A chromed steel rod, 25 mm f7, slides 100 mm in and out of a cylinder's aluminium front flange at 100 mm/s and needs a guide there. The flange has a 30 mm bore, 18 mm deep from the seat of a rubber-like stop ring to a fixed lip. The guide must end level with that seat, because the ring's inner edge, 28.5 mm across, rests on it when the piston runs into the stop. Outside guides take the tool's side loads, so the rod brings little more than its own weight. A wiper keeps most dust out, and the rod is lightly greased. The yearly number is 500.

Only a 2.5 mm wall is left between rod and flange, and the guide also has to back the stop ring. Phosphor bronze runs well on greased chrome and is firm enough for both. The bush is turned from tube, with bore and outside in one chucking so that the wall is even.

The outside is 30.04 mm, a press fit that needs no other fastening. Pressing it in squeezes the bore, so the bore is turned to 25.03 mm and closes to H7 in place.

At 18 mm long it fills the seat from the lip to the stop ring. Chamfers of 0.5 mm at both ends, inside and out, start it in the flange and lead the rod in, and the bush can go in either way round.

The model, in CadQuery:

```python
"""Rod bush."""

import cadquery as cq

FLANGE_T = 15
BOSS_H = 8
LEAD_IN = 0.5
PRESS = 0.04
BARREL_SPIGOT_H = 7
STOP_SUNK = 3.5
ROD_D = 25
WIPER_SEAT = 7  # depth of the wiper's seat, from the outer end of the flange's boss
BUSH_D = 30
FLANGE_LIP_T = 1.5
BUSH_BORE = ROD_D + 0.03  # pressing the bush in closes it to H7
BUSH_END = FLANGE_T + BOSS_H - WIPER_SEAT - FLANGE_LIP_T
BUSH_L = BUSH_END + BARREL_SPIGOT_H - STOP_SUNK  # flush with the stop ring's seat, so that it backs the ring

result = (
    cq.Workplane("XY")
    .circle((BUSH_D + PRESS) / 2)
    .circle(BUSH_BORE / 2)
    .extrude(BUSH_L)
    .edges("%CIRCLE")
    .chamfer(LEAD_IN)
)
```
